Inside a wall-mounted car charger, the supply cable comes up from a gland and must not drag on its terminals. The part wanted here presses the cable into a fixed V.

- Cable: round, 14 to 18 mm, plastic sheath.
- V: 120° included, its lowest point 11.5 mm below the tops of two screw posts.
- Posts: 28 mm apart, one on each side of the cable, 7.8 mm across, for 3.5 × 22 mm thread-forming screws driven from the front.
- The cable must hold against a 100 N pull. With friction of 0.25 on bar and V, that takes about 200 N of clamping.
- Mains cores lie close by: insulating and flame-retardant.
- Fitted by hand on site, either way round. 20,000 a year.

A plain bar across the two posts does the job. Flame-retardant glass-filled nylon insulates, and stays stiff under a lasting clamp load. It is moulded with the parting at its feet.

The bar is 37 × 9 and 5 thick. With 200 N in the middle of the 28 mm span, the moment is 200 × 28 / 4 = 1400 N mm; the section of about 37 mm³ then sees 38 MPa.

A shallow arch of 10 mm radius, 1.5 deep, centres the cable. A cable of diameter d in the V reaches 1.077 d above its lowest point. The arch comes down to 13.0 above that point, so even a 13 mm cable, at 14.0, is pinched before the feet touch the posts. For an 18 mm cable, at 19.4, the bar simply stands off by 6.4, which leaves 22 - 5 - 6.4 = 10.6 mm of each screw in its post.

The Ø3.9 holes clear the screws, and both ends are alike, so it fits either way round.

The model, in CadQuery:

```python
"""Cord grip. Its feet lie on z = 0, the level of the posts' tops when closed; +Z points into the V, -Z to the front."""

import cadquery as cq

GRIP_SPAN = 28
GRIP_T = 5
ARCH_R = 10
ARCH = 1.5

bar = (
    cq.Workplane("XZ")
    .center(0, -GRIP_T / 2)
    .rect(GRIP_SPAN + 12, GRIP_T)
    .extrude(6, both=True)
)
arch = cq.Workplane("XZ").center(0, ARCH_R - ARCH)
outline = (
    cq.Workplane("XY")
    .slot2D(GRIP_SPAN + 9, 9)
    .extrude(12, taper=1)
    .rotate((0, 0, 0), (1, 0, 0), 180)
)
holes = (
    cq.Workplane("XY")
    .rarray(GRIP_SPAN, 1, 2, 1)
    .circle(3.9 / 2)
    .extrude(-10)
)

grip = (
    bar.union(arch.circle(ARCH_R + GRIP_T).extrude(6, both=True))
    .cut(arch.circle(ARCH_R).extrude(6, both=True))
    .intersect(outline)
    .cut(holes)
)

result = grip
```
